- A light sensor has to hang between two cross beams of a lifting tower, where there is nothing to fix it to. This piece bridges the gap.
- Datum: the lower beam's front face, and an M6 thread in it. The upper beam offers a shelf with its underside 1185 mm higher and an M6 thread 40 mm behind the face.
- The sensor, 0.16 kg with its plug, sits on a small steel tab that joins the right edge 701 mm above the datum and points rearward.
- Its 5 mm cable runs down behind, held by two clips with M4 screws at heights 175 and 575.
- A carriage passes in front; its parts near this place come within 17 mm of the lower beam's face.
- Dry, dusty hall.
- 20 a year.

The load is next to nothing; the space in front is what matters. A tube would stand out into the carriage's way, so I use a flat strip 45 mm wide and 4 mm thick. It takes only 4 of the 17 mm.

The two fixings face different ways: a vertical face below, the underside of a shelf above. One bend at the top settles that. The foot reaches 60 mm rearward, and its hole lies under the shelf's thread. The foot's hole is round, 6.6 mm for M6, which forgives only 0.3 mm each way. Beams welded 1185 mm apart can be 3 mm out, so with a second round hole the lower screw could miss its thread. The lower hole is therefore an upright slot, 6.6 mm wide and 15 mm long, which gives the screw 4.5 mm up and down.

The strip is laser-cut from S235 and folded on the brake. In 4 mm an M4 thread has one diameter of grip, enough for a cable clip, so both clip holes are tapped directly, 10.5 mm left of the middle. They lie 195 and 595 mm from the strip's lower end, which is 175 and 575 above the datum. The sensor's tab is welded to the edge before painting. A strip this thin can sway if it is knocked, which I accept for so light a sensor.

The model, in build123d:

```python
"""Sensor rail. x runs up from the strip's lower end, 20 below the M6 thread in the lower beam; y runs right, and z rearward from the strip's front face."""

from collections import namedtuple
from math import cos, pi, radians, sin
from build123d import *

RIGHT, LEFT, REAR, FRONT, UP, DOWN = (1, 0, 0), (-1, 0, 0), (0, 1, 0), (0, -1, 0), (0, 0, 1), (0, 0, -1)
SIDES = (-1, 1)
STANDING = (Align.CENTER, Align.CENTER, Align.MIN)
Tube = namedtuple("Tube", "w h wall")  # EN 10219 hollow section with a corner radius of twice the wall, or a channel or angle
Bore = namedtuple("Bore", "kind d at along depth")  # drill, tap or blind (tapped)
Chain = namedtuple("Chain", "pitch roller height width tooth rows teeth tip_d")
PITCH = {3: 0.5, 4: 0.7, 6: 1, 8: 1.25, 10: 1.5, 12: 1.75, 14: 2, 16: 2, 20: 2.5, 25: 1.5}  # M25 x 1.5 is the conduit thread of EN 60423
CLEAR = {3: 3.4, 4: 4.5, 5: 5.5, 6: 6.6, 8: 9, 10: 11, 12: 13.5, 16: 17.5}
VENT_D = 6
TOWER_W = 1760
REAR_Y = 820
POST = Tube(80, 80, 3)
REAR_POST = Tube(80, 100, 4)
RAIL = Tube(60, 60, 3)
FLAT_T = 8
MID_BEAM_Z = 2375
MID_RAIL_Z = 2600
STUD_DY = 72
FLOOR_T = 20
FLOOR_HOLE_D = 14
FLOOR_HOLE_AT = (42, 95)
POST_X = (TOWER_W - POST.w) / 2
INNER_X = TOWER_W / 2 - POST.w
INNER_REAR = REAR_Y - REAR_POST.h
FLAT_Z = MID_RAIL_Z - RAIL.h / 2
GUIDE = Tube(65, 30, 6)
GUIDE_LUG_T = 12
STOP_T = 20
BUFFER_X = 753
GUIDE_Y = INNER_REAR + GUIDE.w / 2
HOIST_CHAIN = Chain(25.4, 15.88, 21, 36, 16, (0,), 18, 157)  # ISO 606 16B-1
HOIST_R = HOIST_CHAIN.pitch / 2 / sin(pi / HOIST_CHAIN.teeth)
HOIST_X, HOIST_Y, HOIST_Z = -HOIST_R, 782.5, 3720
HOIST_PLATE_Z = 3560
SHEET_T, GUARD_W, GUARD_Y = 2, 184, 744
TOP_GUARD_FOOT = 33
TOP_GUARD_SCREW = (112, 70)
LOW_GUARD_DEPTH = 58
GUARD_TAB_L = 14
TENSION_T = 12
SPRING_D = 40
SPRING_BRACKET_REACH = 46
SPRING_BRACKET_DROP = 205
SPRING_BRACKET_BEND = 10
IDLER_W = 24
TENSION_Y = REAR_Y - TENSION_T
AXLE_COLLAR_L = TENSION_Y - HOIST_Y - IDLER_W / 2
AXLE_SLEEVE_L = HOIST_Y - IDLER_W / 2 - GUARD_Y - SHEET_T
AXLE_L = AXLE_COLLAR_L + IDLER_W + AXLE_SLEEVE_L - 1
BEAM = Tube(70, 70, 4)
LOWER_Z = 1540
ARM_X = 625
SIDE_X = 741
SIDE_T = 12
ROLLER_Z = (1370, 2130)
ROLLER_SCREWS = [(a * 15, b * 20) for a in SIDES for b in SIDES]
ROLLER_LEAN = 0.25
ROLLERS = [(GUIDE_Y - k * ROLLER_LEAN, z) for k, z in zip(SIDES, ROLLER_Z)]
LUG_T = 20
ANCHOR_DX = 30
ANCHOR_DZ = 35
ANCHOR_H = 40
ANCHOR_PIN_D = 8.4
ANCHOR_SCREWS = [(a * ANCHOR_DX, b * ANCHOR_DZ) for a in SIDES for b in SIDES]
BEAM_UNDER = LOWER_Z - BEAM.h / 2
SHAFT_D, SHAFT_WALL, SHAFT_Z = 48.3, 4, 1465  # EN 10220 tube
BUSH_L = 20
BALL_L = 25
JOURNAL_IN = 12
COLLAR_L = 22
HANGER_L = 50
HANGER_Y = (-490, 716)
HANGER_DX = 19
HOOK_LEAN = 15
LEVER_L = 220
LEVER_T = 20
CYLINDER_OUT = 460
HANGER_RISE = BEAM_UNDER - SHAFT_Z
BALL_OUT = (BALL_L - BUSH_L) / 2
COLLAR_Y = [y - k * (HANGER_L / 2 + BALL_OUT) for k, y in zip(SIDES, HANGER_Y)]
SHAFT_FRONT, SHAFT_REAR = COLLAR_Y[0] + COLLAR_L, COLLAR_Y[1] - COLLAR_L
SHAFT_L = SHAFT_REAR - SHAFT_FRONT
LEAN_SIN, LEAN_COS = sin(radians(HOOK_LEAN)), cos(radians(HOOK_LEAN))
PIN_X, PIN_Z = ARM_X - LEVER_L * LEAN_SIN, SHAFT_Z + LEVER_L * LEAN_COS
PIVOT_X = PIN_X - CYLINDER_OUT
SENSOR_RAIL_W, SENSOR_RAIL_T, SENSOR_RAIL_X, SENSOR_RAIL_Z, SENSOR_RAIL_FOOT, SENSOR_RAIL_SCREW_Y = 45, 4, 120, 2355, 60, 860
SENSOR_RAIL_SLOT = 15  # overall length of the lower hole, for beams that are welded up to 3 out
SENSOR_RAIL_CLIP_Z, SENSOR_RAIL_CLIP_Y = (175, 575), -10.5  # the clips' screws, above the thread in the lower beam and from the strip's middle
TOP_SENSOR_Z = 3650
TOP_SENSOR_DZ = 20
TOP_SENSOR_REACH = 64
SENSOR_ROD_D = 14
SENSOR_PAD_T = 15
SWITCH_GAP = 12
SWITCH_DX = 15
TOP_SENSOR_X = -SIDE_X - SIDE_T - SWITCH_GAP - TOP_SENSOR_REACH
TROUGH = Tube(35, 35, 2)
TROUGH_X = 714
TROUGH_Z = 2240
TROUGH_SCREW_Z = (MID_BEAM_Z, 3585)
CONDUIT_D = 28
TROUGH_CORNER = CONDUIT_D / 2 + TROUGH.wall
LEG_PLATE_T = 20
WHEEL_BOLT_HOLE = 10.5
DRIVE_Z = 775
SNUB_DX = 102
SNUB_Z = 850
APRON_T = 15
BEARING_BOLTS = 117
HOOD_W = 400
HOOD_H = 250
CHAIN_GUARD_WING = 78
STOP_SENSOR_TILT = 45
STOP_SENSOR_DX = 12.7
STOP_SENSOR_OUT = 31
STOP_BRACKET_T = 3
STOP_BRACKET_LEGS = (50, 115)


def at(x=0, y=0, z=0, up=UP, across=None):
    """A place whose z points along up and whose x points along across."""
    return Plane((x, y, z), across or (REAR if abs(up[0]) == 1 else RIGHT), up).location


def drill(bores):
    """Cuts holes in the piece that is being built."""
    for kind, d, start, along, depth in bores:
        with Locations(at(*start, along)):
            Cylinder(d / 2, depth, align=STANDING, mode=Mode.SUBTRACT)
            if kind == "blind":
                Cylinder((d - PITCH[d]) / 2, depth + 3 * PITCH[d], align=STANDING, mode=Mode.SUBTRACT)


def plate_bores(kind, d, thickness, points):
    return [Bore(kind, d, (x, y, thickness), DOWN, thickness) for x, y in points]


def fold_section(corners, thickness, radius, y):
    """The section of a folded sheet at y, from the corners (x, z) of its middle line."""
    with BuildSketch(Plane.XZ.offset(-y)) as section:
        with BuildLine():
            middle = FilletPolyline(*corners, radius=radius + thickness / 2, mode=Mode.PRIVATE)
        for edge in middle.edges():
            across = [(edge % u).rotate(Axis.Z, 90) * thickness / 2 for u in (0, 0.5, 1)]
            skins = [[edge @ u + n * k for u, n in zip((0, 0.5, 1), across)] for k in SIDES]
            with BuildLine():
                for a, b, c in skins:
                    Line(a, c) if edge.geom_type == GeomType.LINE else ThreePointArc(a, b, c)
                Line(skins[0][0], skins[1][0])
                Line(skins[0][2], skins[1][2])
            make_face()
    return section.sketch


BORES = {
    "floor_plate": plate_bores("tap", 16, FLOOR_T, [(0, k * STUD_DY) for k in SIDES]) + plate_bores("drill", FLOOR_HOLE_D, FLOOR_T, [(k * FLOOR_HOLE_AT[0], k * FLOOR_HOLE_AT[1]) for k in SIDES]),
    "sensor_pad": plate_bores("tap", SENSOR_ROD_D, SENSOR_PAD_T, [(0, 0)]),
    "sensor_flat": plate_bores("tap", 4, FLAT_T, [(TOP_SENSOR_X + POST_X, TOP_SENSOR_Z + k * TOP_SENSOR_DZ - FLAT_Z) for k in SIDES]),
    "hoist_plate": plate_bores("tap", 6, FLAT_T, [(HOIST_X + k * TOP_GUARD_SCREW[0], TOP_GUARD_SCREW[1]) for k in SIDES] + [(TROUGH_X, TROUGH_SCREW_Z[1] - HOIST_Z)]),
    "hoist_flange": plate_bores("tap", 6, FLAT_T, [(SENSOR_RAIL_X, SENSOR_RAIL_SCREW_Y - REAR_Y - FLAT_T)]),
    "stop_plate": plate_bores("tap", 10, STOP_T, [(BUFFER_X - INNER_X, 0)]),
    "switch_bracket": plate_bores("tap", 4, FLAT_T, [(k * SWITCH_DX, 0) for k in SIDES]),
    "post_boss": [Bore("blind", 12, (0, 0, 0), UP, 24)],
    "stand_off": [Bore("blind", 4, (0, 0, 0), UP, 10)],
    "guide_lug": plate_bores("drill", CLEAR[12], GUIDE_LUG_T, [(0, 0)]),
    "spring_bracket": [Bore("tap", 8, (0, 0, 0), UP, FLAT_T)],
    "sensor_rail": plate_bores("tap", 4, SENSOR_RAIL_T, [(MID_BEAM_Z - SENSOR_RAIL_Z + z, SENSOR_RAIL_CLIP_Y) for z in SENSOR_RAIL_CLIP_Z]),
    "idler_axle": [Bore("blind", 10, (0, 0, AXLE_L), DOWN, 25)],
    "side_plate": plate_bores("drill", CLEAR[8], SIDE_T, [(y + dy - GUIDE_Y, z + dz - LOWER_Z) for y, z in ROLLERS for dy, dz in ROLLER_SCREWS]),
    "lug_plate": (plate_bores("tap", 16, LUG_T, [(s * PIVOT_X, PIN_Z - LOWER_Z) for s in SIDES])
                  + plate_bores("tap", 12, LUG_T, ANCHOR_SCREWS)),
    "chain_anchor": plate_bores("drill", CLEAR[12], ANCHOR_H, ANCHOR_SCREWS) + plate_bores("drill", ANCHOR_PIN_D, ANCHOR_H, [(0, k * 1.5 * HOIST_CHAIN.pitch) for k in SIDES]),
    "conduit_bracket": plate_bores("tap", 25, FLAT_T, [(0, 0)]),
    "cable_trough": [Bore("drill", CLEAR[6], (TROUGH_CORNER, 0, z - TROUGH_Z), REAR, TROUGH.wall) for z in TROUGH_SCREW_Z],
    "conduit_foot": plate_bores("tap", 25, FLAT_T, [(0, 0)]),
    "hanger": [Bore("blind", 8, (k * HANGER_DX, HANGER_RISE, HANGER_L / 2), FRONT, 14) for k in SIDES],
    "hook_shaft": [Bore("drill", VENT_D, (0, -SHAFT_D / 2, z), REAR, SHAFT_WALL + 1) for z in (JOURNAL_IN + VENT_D, SHAFT_L - JOURNAL_IN - VENT_D)],  # drains for plating
    "rear_journal": [Bore("blind", 10, (0, 0, 0), UP, 23)],
    "lever": plate_bores("tap", 16, LEVER_T, [(LEVER_L, 0)]),
    "leg_plate": plate_bores("tap", 20, LEG_PLATE_T, [(0, 0)]),
    "torque_tab": [Bore("blind", 10, (0, 0, 0), UP, 20)],
    "jack_lug": plate_bores("tap", 8, FLAT_T, [(0, 0)]),
    "stop_bracket": [Bore("tap", 3, (-STOP_BRACKET_T / 2, k * STOP_SENSOR_DX * cos(radians(STOP_SENSOR_TILT)), STOP_SENSOR_OUT + k * STOP_SENSOR_DX * sin(radians(STOP_SENSOR_TILT))),
                          RIGHT, STOP_BRACKET_T) for k in SIDES],
    "apron": plate_bores("tap", 14, APRON_T, [(k * BEARING_BOLTS / 2, 0) for k in SIDES]) + plate_bores("drill", WHEEL_BOLT_HOLE, APRON_T, [(-SNUB_DX, SNUB_Z - DRIVE_Z)]),
}
GUARD_HALF, GUARD_DEEP, HOOD_HALF = (GUARD_W - SHEET_T) / 2, REAR_Y - GUARD_Y - SHEET_T / 2, (HOOD_W - SHEET_T) / 2
SENSOR_RAIL_L = HOIST_PLATE_Z - SENSOR_RAIL_T / 2 - SENSOR_RAIL_Z


def u_fold(half, depth):
    return [(-half, depth), (-half, SHEET_T / 2), (half, SHEET_T / 2), (half, depth)]


FOLDS = {
    "top_guard": ([(-GUARD_HALF - TOP_GUARD_FOOT, GUARD_DEEP), *u_fold(GUARD_HALF, GUARD_DEEP), (GUARD_HALF + TOP_GUARD_FOOT, GUARD_DEEP)], SHEET_T, SHEET_T),
    "low_guard": (u_fold(GUARD_HALF, LOW_GUARD_DEPTH + GUARD_TAB_L), SHEET_T, SHEET_T),
    "hood": (u_fold(HOOD_HALF, HOOD_H), SHEET_T, SHEET_T),
    "chain_guard": (u_fold(HOOD_HALF, CHAIN_GUARD_WING), SHEET_T, SHEET_T),
    "spring_bracket": ([(-SPRING_D / 2, FLAT_T / 2), (SPRING_BRACKET_REACH, FLAT_T / 2), (SPRING_BRACKET_REACH, SPRING_BRACKET_DROP)], FLAT_T, SPRING_BRACKET_BEND),
    "stop_bracket": ([(0, STOP_BRACKET_LEGS[0]), (0, STOP_BRACKET_T / 2), (STOP_BRACKET_LEGS[1], STOP_BRACKET_T / 2)], STOP_BRACKET_T, STOP_BRACKET_T),
    "sensor_rail": ([(0, SENSOR_RAIL_T / 2), (SENSOR_RAIL_L, SENSOR_RAIL_T / 2), (SENSOR_RAIL_L, SENSOR_RAIL_FOOT)], SENSOR_RAIL_T, SENSOR_RAIL_T),
}

with BuildPart() as rail:
    extrude(fold_section(*FOLDS["sensor_rail"], -SENSOR_RAIL_W / 2), SENSOR_RAIL_W, dir=REAR)
    with BuildSketch():
        with Locations((MID_BEAM_Z - SENSOR_RAIL_Z, 0)):
            SlotOverall(SENSOR_RAIL_SLOT, CLEAR[6])  # upright
    extrude(amount=SENSOR_RAIL_T, mode=Mode.SUBTRACT)
    drill(BORES["sensor_rail"])
    drill([Bore("drill", CLEAR[6], (HOIST_PLATE_Z - SENSOR_RAIL_Z, 0, SENSOR_RAIL_SCREW_Y - REAR_Y + SENSOR_RAIL_T), LEFT, SENSOR_RAIL_T)])

result = rail.part
```
